This block is the base of a jack's hand-pumped cylinder unit. Datum: ram axis (z, up) crossing the trunnion axis (y); x is forward.

- Ram 35.92 mm, with U-cup and back-up ring 36 × 44 × 7.5 and wiper 36 × 44 × 5.
- Cylinder: M58 × 1.5, foot at z = 16, nose 54.9 × 12 mm with O-ring.
- Tank: foot 77.2 mm across at z = 44, 3 mm O-ring; 10 mm key pin at (39.4, 30.8).
- Pump barrel: M22 × 1.5 at x = −59, sealing at z = 52.
- Trunnions: 41.9 mm, one each side, on M16 × 1.5 bolts drawn to 90 kN; 36 kN across each.
- Balls: suction 6 mm, delivery 8 mm, relief 2.5 mm. The relief spring gives 127 N and opens at 70 MPa.
- Room: 96 mm between frame plates; nothing below z = −36.
- Passages must be washable. 1,500 a year.

Everything here is bores and flat faces, so I mill the block from S355 and drill it. Seen from above it is a T: 94 mm wide at the trunnions, 1 mm clear of each frame plate, with a 56 mm tail back to x = −80 for pump and valves. A hub reaches down to z = −32 to house the ram's seals.

Registers 42 mm across and 5 mm deep take the trunnions' shear, so their bolts only clamp.

The drilled passages are straight and at right angles. The two long galleries open at the back, where they are flushed and then closed by M10 × 1 plugs.

The relief seat follows from 127 N / 70 MPa = 1.8 mm², a 1.5 mm hole. So small a drill needs its holder close behind it, so that bore opens to M14. The balls' seats are coined by a blow on the ball.

The model, in CadQuery:

```python
"""Valve block."""

import math
import cadquery as cq


def swung(point, angle):
    """A point of a plane, turned anticlockwise about the origin."""
    c, s = math.cos(math.radians(angle)), math.sin(math.radians(angle))
    return point[0] * c - point[1] * s, point[0] * s + point[1] * c


def hole(at, along, d, depth, **finish):
    """A drilled hole; depth is that of the full diameter. It may be reamed, or tapped to tap_depth."""
    return dict(at=at, along=along, d=d, depth=depth, **finish)


DOWN = (0, 0, -1)
FRONT = (1, 0, 0)
FAR = (0, 1, 0)
NEAR = (0, -1, 0)
POINT = 0.3  # length of a drill's point, in diameters
SHEET = 8
TRUNNION_EYE_D = 42
TRUNNION_SUNK = 5
TRUNNION_BOLT_D = 16
TRUNNION_DRILL = 19.5
RAM_BORE = 36
FINE = 1.5
RELIEF_W = 3
PORT_RUNOUT = 1.5 * FINE
BLOCK_BACK, BLOCK_STEP, BLOCK_FRONT, BLOCK_HALF, TAIL_HALF = -80, -44, 55, 47, 28
BLOCK_TOP, BLOCK_UNDER, PUMP_X, TRUNNION_FLOOR = 52, -2, -59, BLOCK_HALF - TRUNNION_SUNK
BLOCK_BOTTOM, HUB_HALF, TANK_SEAT_D, TANK_FLOOR, CYLINDER_FLOOR, PUMP_FLOOR, PORT_D = -32, 30, 77.6, 44, 16, 37, 22
SEAL_D = 44
SEAL_Z = -20
SEAL_W = 8
WIPER_D, WIPER_H, WIPER_MOUTH_D, WIPER_LIP = 44, 5, 39, 2  # wiper housing ISO 6195 C for a 36 rod
VALVE_X, RELIEF_Z, DELIVERY_Z, SEAT_Y, FEED_Y, GALLERY_Y = -62, 23, 7, -3, -6.5, 5
SUCTION_X, SUCTION_SEAT, TANK_PORT_X, CYLINDER_PORT_X = -55, 28, -32.5, -21
CHANNEL, CHANNEL_W, CHANNEL_FLOOR = [(SUCTION_X, GALLERY_Y), (VALVE_X, FEED_Y)], 5, 30.5  # in the pump's floor
VALVE_D, GALLERY_D, FEED_D, WAY_D, POCKET_D, DELIVERY_SEAT_D, RELIEF_SEAT_D = 9, 7.6, 4.5, 4, 7, 5, 1.5
RELIEF_THREAD_D = 14
RELIEF_STEP_Y = 8
GALLERY_TAP = 9.5
DELIVERY_TAP = 13
CYLINDER_D = 58
NOSE_BORE = 55
SOCKET_RELIEF_D, SOCKET_RELIEF_Z, WIPER_Z = 58.4, CYLINDER_FLOOR + 10, BLOCK_BOTTOM + WIPER_LIP
TANK_GROOVE_D = 82
TANK_GROOVE_Z = 46
GROOVE_W = 3.6
KEY_R = 50
KEY_ANGLE = 38
KEY_GAP = 12
KEY_PIN_D = 10
KEY_PIN_L = 32
SUCTION_POCKET = hole((SUCTION_X, GALLERY_Y, PUMP_FLOOR), DOWN, POCKET_D, PUMP_FLOOR - SUCTION_SEAT - POINT * POCKET_D)
RELIEF_POCKET = hole((VALVE_X, TAIL_HALF, RELIEF_Z), NEAR, VALVE_D, TAIL_HALF - SEAT_Y - POINT * VALVE_D)
GALLERIES = [hole((BLOCK_BACK, GALLERY_Y, z), FRONT, GALLERY_D, x - BLOCK_BACK - 1) for x, z in ((TANK_PORT_X, RELIEF_Z), (CYLINDER_PORT_X, DELIVERY_Z))]  # suction, delivery
BLOCK_HOLES = [
    hole((*swung((KEY_R, 0), KEY_ANGLE), BLOCK_TOP), DOWN, KEY_PIN_D, KEY_PIN_L - KEY_GAP - SHEET),
    *GALLERIES, *[hole(gallery["at"], FRONT, 9, GALLERY_TAP + 1.5, tap=10, pitch=1, tap_depth=GALLERY_TAP) for gallery in GALLERIES],
    hole((VALVE_X, TAIL_HALF, DELIVERY_Z), NEAR, VALVE_D, TAIL_HALF - SEAT_Y - POINT * VALVE_D, tap=10, pitch=1, tap_depth=DELIVERY_TAP),
    hole((VALVE_X, FEED_Y, CHANNEL_FLOOR), DOWN, FEED_D, CHANNEL_FLOOR - DELIVERY_Z + 3),  # from the pump to delivery and relief
    hole((TANK_PORT_X, GALLERY_Y, TANK_FLOOR), DOWN, WAY_D, TANK_FLOOR - RELIEF_Z),
    hole((CYLINDER_PORT_X, GALLERY_Y, CYLINDER_FLOOR), DOWN, WAY_D, CYLINDER_FLOOR - DELIVERY_Z),
    hole((SUCTION_X, GALLERY_Y, PUMP_FLOOR), DOWN, WAY_D - 0.2, PUMP_FLOOR - RELIEF_Z, ream=WAY_D),  # the suction and delivery seats are reamed round
    hole((VALVE_X, TAIL_HALF, DELIVERY_Z), NEAR, DELIVERY_SEAT_D - 0.2, TAIL_HALF - FEED_Y, ream=DELIVERY_SEAT_D)]


def rod(plane, d, z0, z1):
    return cq.Workplane(plane).workplane(offset=z0).circle(d / 2).extrude(z1 - z0)


def drill(body, holes):
    for h in holes:
        plane = cq.Plane(h["at"], normal=h["along"])
        body = body.cut(rod(plane, h.get("ream", h["d"]), 0, h["depth"]))
        tip = cq.Solid.makeCone(h["d"] / 2, 0, POINT * h["d"], plane.toWorldCoords((0, 0, h["depth"])), plane.zDir)
        body = body.cut(cq.Workplane(obj=tip))
        if "tap" in h:
            body = body.cut(rod(plane, h["tap"], 0, h["tap_depth"]))
    return body


def port(plane, d, top, floor):
    """A flat-bottomed hole with a fine thread."""
    return rod(plane, d - FINE, floor, top).union(rod(plane, d, floor + PORT_RUNOUT, top))


block = cq.Workplane("XY")
for back, front, half, bottom in ((BLOCK_STEP, BLOCK_FRONT, BLOCK_HALF, BLOCK_UNDER), (BLOCK_BACK, 0, TAIL_HALF, BLOCK_UNDER), (-HUB_HALF, HUB_HALF, BLOCK_HALF, BLOCK_BOTTOM)):
    block = block.union(
        cq.Workplane("XY")
        .box(front - back, 2 * half, BLOCK_TOP - bottom, centered=(False, True, False))
        .translate((back, 0, bottom))
    )

# the stepped bore on the ram's axis, from the bottom up
bore = (
    cq.Workplane("XZ")
    .polyline([
        (0, BLOCK_BOTTOM),
        (WIPER_MOUTH_D / 2, BLOCK_BOTTOM),
        (WIPER_MOUTH_D / 2, WIPER_Z),
        (WIPER_D / 2, WIPER_Z),
        (WIPER_D / 2, WIPER_Z + WIPER_H),
        (RAM_BORE / 2, WIPER_Z + WIPER_H),
        (RAM_BORE / 2, SEAL_Z),
        (SEAL_D / 2, SEAL_Z),
        (SEAL_D / 2, SEAL_Z + SEAL_W),
        (RAM_BORE / 2, SEAL_Z + SEAL_W),
        (RAM_BORE / 2, CYLINDER_FLOOR - FINE / 2),
        (RAM_BORE / 2 + FINE / 2, CYLINDER_FLOOR),
        # seal bore, relief and thread M58 x 1.5 for the cylinder
        (NOSE_BORE / 2, CYLINDER_FLOOR),
        (NOSE_BORE / 2, SOCKET_RELIEF_Z - FINE / 2),
        (NOSE_BORE / 2 + FINE / 2, SOCKET_RELIEF_Z),
        (SOCKET_RELIEF_D / 2, SOCKET_RELIEF_Z),
        (SOCKET_RELIEF_D / 2, SOCKET_RELIEF_Z + RELIEF_W),
        (CYLINDER_D / 2, SOCKET_RELIEF_Z + RELIEF_W),
        (CYLINDER_D / 2, TANK_FLOOR),
        (TANK_SEAT_D / 2, TANK_FLOOR),
        (TANK_SEAT_D / 2, TANK_GROOVE_Z),
        (TANK_GROOVE_D / 2, TANK_GROOVE_Z),
        (TANK_GROOVE_D / 2, TANK_GROOVE_Z + GROOVE_W),
        (TANK_SEAT_D / 2, TANK_GROOVE_Z + GROOVE_W),
        (TANK_SEAT_D / 2, BLOCK_TOP - 0.6),
        (TANK_SEAT_D / 2 + 0.6, BLOCK_TOP),
        (0, BLOCK_TOP),
    ])
    .close()
    .revolve(360, (0, 0, 0), (0, 1, 0))
)
block = block.cut(bore)

block = block.cut(port(cq.Plane((PUMP_X, 0, 0)), PORT_D, BLOCK_TOP, PUMP_FLOOR))

for side in (NEAR, FAR):
    trunnion = cq.Plane((0, 0, 0), normal=side)
    block = block.cut(rod(trunnion, TRUNNION_EYE_D, TRUNNION_FLOOR, BLOCK_HALF))
    block = block.cut(port(trunnion, TRUNNION_BOLT_D, TRUNNION_FLOOR, TRUNNION_FLOOR - TRUNNION_DRILL))

relief = cq.Plane((VALVE_X, 0, RELIEF_Z), normal=FAR)
block = block.cut(port(relief, RELIEF_THREAD_D, TAIL_HALF, RELIEF_STEP_Y))
block = block.cut(rod(relief, RELIEF_SEAT_D, FEED_Y, TAIL_HALF))

(x0, y0), (x1, y1) = CHANNEL
channel = (
    cq.Workplane("XY", origin=((x0 + x1) / 2, (y0 + y1) / 2, CHANNEL_FLOOR))
    .slot2D(math.dist(*CHANNEL) + CHANNEL_W, CHANNEL_W, math.degrees(math.atan2(y1 - y0, x1 - x0)))
    .extrude(PUMP_FLOOR - CHANNEL_FLOOR)
)
block = block.cut(channel)

block = drill(block, [SUCTION_POCKET, RELIEF_POCKET, *BLOCK_HOLES])

result = block
```
